This piece carries a drone's T-shaped radio antenna behind the tail, where it gets knocked in every crash. Take the antenna's axis, running across the craft, as datum; y aft, z up.

- Antenna: 0.9 g; middle tube 2 mm in diameter out to x = ±10.15; feed block 7 wide, 2 deep, 3.2 high at the centre; a 1.13 mm coaxial lead leaves downward.
- Support: two arms at x = ±7.95, 2.2 wide and 1.6 high, centred at z = −2.6. They thicken at y = −4.9 and end in 3.4 × 2.8 mm heads that start at y = 2.4.
- Antenna and holder go on by hand, without screws or glue, and come off for repair.
- 0 to 40 °C.
- Yearly need: 10,000.

Knocks and fitting by hand both ask for something that stretches and returns, so this is pressed silicone.

Two round cups, 9.6 mm across and 4.4 wide, sit over the arms, joined by an oval yoke 4.4 mm deep. Each cup has a through pocket of 2.0 × 1.6 mm, slightly narrower than the arm, so it grips. Getting over the head stretches the pocket's edge from 7.2 to 12.4 mm, about 70 %, which silicone takes. Behind the pockets the cups are cut flat at y = 2.4, so the heads bear squarely and hold the piece on.

The antenna is pressed in from behind. Its groove is 2 mm in diameter with a 1.5 mm throat, so the tube snaps past; the mouth flares to guide it. A 7.4 × 3.6 mm recess takes the feed block, and a 1.8 mm slot leads the cable down.

The part in CadQuery (millimetres):

```python
"""Antenna holder. About the T antenna's axis. It is stretched over the heads of the bracket's arms, and the antenna is pressed into its back."""

import cadquery as cq

PLATE_TOP = 30  # the arms' underside, in the craft's heights, as DIPOLE_Z is the antenna's axis

HORN_X = 7.95
PRONG_W, PRONG_H, PRONG_GRIP, PRONG_END = 2.2, 1.6, 0.2, 80.4  # each arm runs on through its cup, under the antenna
DIPOLE_Y = 78
DIPOLE_Z = 33.4
DIPOLE_TUBE = 2
CUP_R, CUP_W, YOKE_W, YOKE_H, YOKE_DEPTH = 4.8, 4.4, 17, 9, 4.4

yoke = (
    cq.Workplane("XZ", origin=(0, YOKE_DEPTH / 2, 0))
    .center(0, -0.6)
    .ellipse(YOKE_W / 2, YOKE_H / 2)
    .extrude(YOKE_DEPTH)
)
chin = (
    cq.Workplane("XZ", origin=(0, YOKE_DEPTH / 2, 0))
    .polyline([(-5.5, -2), (-2, -7.4), (2, -7.4), (5.5, -2)])
    .close()
    .extrude(YOKE_DEPTH)
    .edges("|Y and <Z")
    .fillet(1)
)
cup = cq.Workplane("YZ", origin=(HORN_X - CUP_W / 2, 0, 0)).circle(CUP_R).extrude(CUP_W)
holder = yoke.union(chin).union(cup).union(cup.mirror("YZ"))

prong_z = PLATE_TOP + PRONG_H / 2 - DIPOLE_Z
prongs = (
    cq.Workplane("XZ")
    .pushPoints([(HORN_X, prong_z), (-HORN_X, prong_z)])
    .rect(PRONG_W - PRONG_GRIP, PRONG_H)
    .extrude(CUP_R, both=True)
)
holder = holder.cut(prongs)

# a flat for the heads to bear on
flat = (
    cq.Workplane("XY")
    .box(4 * HORN_X, CUP_R, CUP_R, centered=(True, False, False))
    .translate((0, PRONG_END - DIPOLE_Y, -CUP_R))
)
holder = holder.cut(flat)

tube = cq.Workplane("YZ", origin=(-20, 0, 0)).circle(DIPOLE_TUBE / 2).extrude(40)
mouth = (
    cq.Workplane("YZ", origin=(-20, 0, 0))
    .polyline([(0, -0.75), (1.2, -0.75), (CUP_R, -1.3), (CUP_R, 1.3), (1.2, 0.75), (0, 0.75)])
    .close()
    .extrude(40)
)
holder = holder.cut(tube.union(mouth))

# room for the antenna's feed and its lead
feed = (
    cq.Workplane("XZ", origin=(0, -DIPOLE_TUBE / 2, 0))
    .rect(7.4, 3.6)
    .extrude(-CUP_R)
    .edges("|Y")
    .fillet(0.5)
)
lead = (
    cq.Workplane("XZ", origin=(0, -DIPOLE_TUBE / 2, 0))
    .center(0, -4)
    .rect(1.8, 8)
    .extrude(-CUP_R)
)
holder = holder.cut(feed.union(lead))

result = holder
```
